Design the top of a kiosk's hanging bay. It ties two upright walls together and carries an overhanging gantry.

Datum: x = 0 at the inner wall's outer face, y = 0 at the customer's face, y negative to the rear.
- The walls end in flat 30 mm flanges beneath you, 2 mm thick, out to x = -298. They have 6.6 mm holes at x = -18, y = -82, -229, -376, -523, and at x = -280, y = -151, -308, -465, -622. Screws come from below.
- The gantry's beam lies against your underside. Its four M8 threads are at x = -174 and -126, y = -228 and -615. Pads 170 x 80 mm lie on top under the heads.
- A cable chain's end has four 4.5 mm holes at x = -247 and -223, y = -545 and -527.

The rear beam screws pull down with 330 N; the front of the beam pushes up with about 100 N. Dry, indoors. We need 20 a year.

The load decides the thickness. The rear screws pull 330 N in the middle of a 262 mm span between the wall screws. If only the 80 mm strip under the pad works, 330 x 262 / 4 = 21.6 N m on 80 x 6² / 6 = 480 mm³ gives 45 MPa. In 2 mm sheet it would be 405 MPa, above the yield of S235. So the roof is flat 6 mm S235 plate, laser-cut and powder-coated.

Six millimetres also takes threads directly. Eight M6 holes for the walls and four M4 for the chain are tapped in a jig, so no nuts are needed on top. The beam's screws pass 9 mm holes.

The outline is 300 x 681 mm, from 31 to 712 mm behind the customer's face, with 12 mm corners at the rear. Two small lugs on the outer edge, two slots and three round holes complete it.

CAD program (build123d, mm):

```python
"""Roof."""

from collections import namedtuple
from build123d import *

Z = Vector(0, 0, 1)
CUT = Mode.SUBTRACT
SHEET = 2
PLATE = 6
BAY_X = -300
FLOOR_Z, WALL_H = 60, 1990
WALL_Z0 = FLOOR_Z + PLATE
WALL_Z1 = WALL_Z0 + WALL_H
FAR_X = BAY_X + SHEET
SCREW_LINE = 18
DECK_Y = (-712, -31)
DECK_LUGS = ((-304, -666), (-304, -108))
DECK_HOLE = (-28, -696)
DECK_LUG_R = 10
PAD_YS = (-615, -228)
PAD_PITCH = 48
AXIS_X = BAY_X / 2
CHAIN_X = -235
PITCH = {3: 0.5, 4: 0.7, 5: 0.8, 6: 1, 8: 1.25, 10: 1.5}
CLEAR = {3: 3.4, 4: 4.5, 5: 5.5, 6: 6.6, 8: 9}
WASHER = {5: (5.3, 10, 1), 6: (6.4, 12, 1.6), 8: (8.4, 16, 1.6)}  # ISO 7089


def about(middle, size):
    return (middle - size / 2, middle + size / 2)


def facing(way, points, x_dir=None):
    """Places at the points, their z along way."""
    return [Location(Plane(tuple(p), x_dir=x_dir, z_dir=way)) for p in points]


def spot(frame, *point):
    """A point of a unit's datum, on the cabinet's."""
    return (frame * Pos(*point)).position


class Fixing(namedtuple("Fixing", "kind d length places frame", defaults=(Location(),))):
    """Like fasteners. Each place lies under the head, its z pointing out of the work."""

    @property
    def name(self):
        return f"{self.kind} M{self.d}" + (f"x{self.length}" if self.length else "")

    def on(self, frame=None):
        """The places on another datum."""
        return self.places if frame is None else [frame.inverse() * self.frame * p for p in self.places]

    def clinch(self, grip):
        """The clinch nuts that these screws reach through grip."""
        return Fixing("CLINCH", self.d, 0, [p * Pos(0, 0, -grip) * Rot(180, 0, 0) for p in self.places], self.frame)

    def nuts(self, grip):
        """The nuts on these studs."""
        return Fixing("ISO4032", self.d, 0, [p * Pos(0, 0, grip) for p in self.places], self.frame)

    def washers(self, grip=None, kind="ISO7089"):
        """The washers under these heads, or on these studs."""
        return Fixing(kind, self.d, 0, [p * Pos(0, 0, grip or -WASHER[self.d][2]) for p in self.places], self.frame)

    def threads(self, start, depth, frame=None):
        """The tapped holes of a bought unit that these screws go into."""
        return [thread(self.d, PITCH[self.d], spot(p, 0, 0, -start), spot(p, 0, 0, -start - depth)) for p in self.on(frame)]


def thread(d, pitch, start, end, male=False):
    return {"male": male, "d": d, "pitch": pitch, "from": list(start), "to": list(end)}


BUTTON = "ISO7380"
SUNK = "ISO10642"
DECK_POINTS = [(-SCREW_LINE, -82 - 147 * k) for k in range(4)] + [(FAR_X + SCREW_LINE, -151 - 157 * k) for k in range(4)]
ROOF_SCREWS = Fixing(BUTTON, 6, 8, facing(-Z, [(x, y, WALL_Z1 - SHEET) for x, y in DECK_POINTS]))
BEAM_SCREWS = Fixing(SUNK, 8, 30, facing(Z, [(x, y, WALL_Z1 + 2 * PLATE) for y in PAD_YS for x in about(AXIS_X, PAD_PITCH)]))
FIXED_END_SCREWS = Fixing(BUTTON, 4, 10, facing(-Z, [(x, y, WALL_Z1 - 4) for x in about(CHAIN_X, 24) for y in (-545, -527)]))


def rounds(places, d, z0, z1, mode=Mode.ADD):
    """A cylinder from z0 to z1 along the z of each place."""
    with Locations(*(p * Pos(0, 0, (z0 + z1) / 2) for p in places)):
        Cylinder(d / 2, abs(z1 - z0), mode=mode)


def holes(fixing, d, depth, start=0, frame=None):
    """Holes from start to depth under the heads."""
    rounds(fixing.on(frame), d, -start, -depth, CUT)


def clearance(*fixings, depth=8, frame=None):
    for fixing in fixings:
        holes(fixing, CLEAR[fixing.d], depth, frame=frame)


def across(axis, limits):
    """The sketch plane at one end of a span, so that extruding runs through it. Its coordinates are (y, z), (x, z) or (x, y)."""
    return {"x": Plane.YZ.offset(min(limits)), "y": Plane.XZ.offset(-max(limits)), "z": Plane.XY.offset(min(limits))}[axis]


def slots(axis, limits, centres, length, width, angle=0):
    with BuildSketch(across(axis, limits)) as outline:
        with Locations(*centres):
            SlotOverall(length, width, rotation=angle)
    extrude(outline.sketch, max(limits) - min(limits), mode=CUT)


def deck_outline(z, *lugs):
    """The outline that roof and floor share, with its lugs and its hole at the rear corner."""
    with BuildSketch(Plane.XY.offset(z)) as outline:
        with Locations((BAY_X, DECK_Y[0])):
            Rectangle(-BAY_X, DECK_Y[1] - DECK_Y[0], align=Align.MIN)
        fillet(outline.vertices().group_by(Axis.Y)[0], 12)
        fillet(outline.vertices().group_by(Axis.Y)[-1], 3)
        with Locations(*DECK_LUGS, *lugs):
            Circle(DECK_LUG_R)
        with Locations(DECK_HOLE):
            Circle(10, mode=CUT)
    return outline.sketch


through = (WALL_Z1, WALL_Z1 + PLATE)
with BuildPart() as roof:
    extrude(deck_outline(WALL_Z1), PLATE)
    slots("z", through, [(-250, -113)], 42, 30)
    slots("z", through, [(-277, -72)], 25, 8)
    rounds([Pos(-162, -390)], 12, *through, CUT)
    rounds([Pos(-250, -58)], 8, *through, CUT)
    clearance(BEAM_SCREWS, depth=2 * PLATE)
    holes(ROOF_SCREWS, 6, SHEET + PLATE)
    holes(FIXED_END_SCREWS, 4, 4 + PLATE)

result = roof.part
```
